- Shows a robot's state as a glowing band round the top of its shoulder, visible from all sides.
- Below: the shoulder's flat top, Ø142, with a Ø104 opening. A soft gasket lies in a recess from that opening out to Ø124.
- Above: a lid, Ø122, centred in a Ø100 bore and 7 mm above the shoulder's face.
- Three M3 screws on a Ø114 circle pass through lid and ring into the shoulder.
- A colour LED strip, 8 mm wide, is stuck round the Ø100 bore, from 4.5 mm below the shoulder's face to 3.5 mm above it.
- No load but the screws' clamping. Splashes and wiping.
- 100 are needed each year.

The ring has to carry light from its bore to its rim, so it must be clear. Cast acrylic tube is turned to shape; at 100 a year a mould wouldn't pay.

A spigot, Ø103.8 and 5 mm deep, centres the ring in the shoulder's opening, and gives the lower part of the LED strip a wall to stick to. The rim is Ø140, so it bears on the hard face outside the gasket, 8 mm wide all round, and the gasket can't be crushed.

From 1.5 mm above the face the outside slopes in to Ø124 at the top. It leads from the shoulder to the lid, and light leaves upward as well as sideways. The three 3.4 mm holes keep 5.3 mm of acrylic to the bore and 3.3 mm to the outside at the top.

CAD program (CadQuery, mm):

```python
"""Light ring."""

import cadquery as cq

SHOULDER_OPENING = 104
SHOULDER_SCREWS = (3, 3, 114)  # thread, count, diameter of the screw circle
LIGHT_RING = (140, 124, 100, 7)  # outside below and above, bore, height
CLEAR = {3: 3.4, 4: 4.5, 5: 5.5, 6: 6.6, 8: 9, 10: 11, 12: 13.5}


below, above, bore, height = LIGHT_RING
thread, count, diameter = SHOULDER_SCREWS
spigot = SHOULDER_OPENING / 2 - 0.1

light = (
    cq.Workplane("XZ")
    .polyline([
        (bore / 2, -5),
        (spigot - 0.4, -5),
        (spigot, -5 + 0.4),
        (spigot, 0),
        (below / 2, 0),
        (below / 2, 1.5),
        (above / 2, height),
        (bore / 2, height),
    ])
    .close()
    .revolve(360, (0, 0), (0, 1))
    .faces(">Z")
    .workplane(origin=(0, 0, height))
    .polarArray(diameter / 2, 0, 360, count)
    .hole(CLEAR[thread])
)

result = light
```
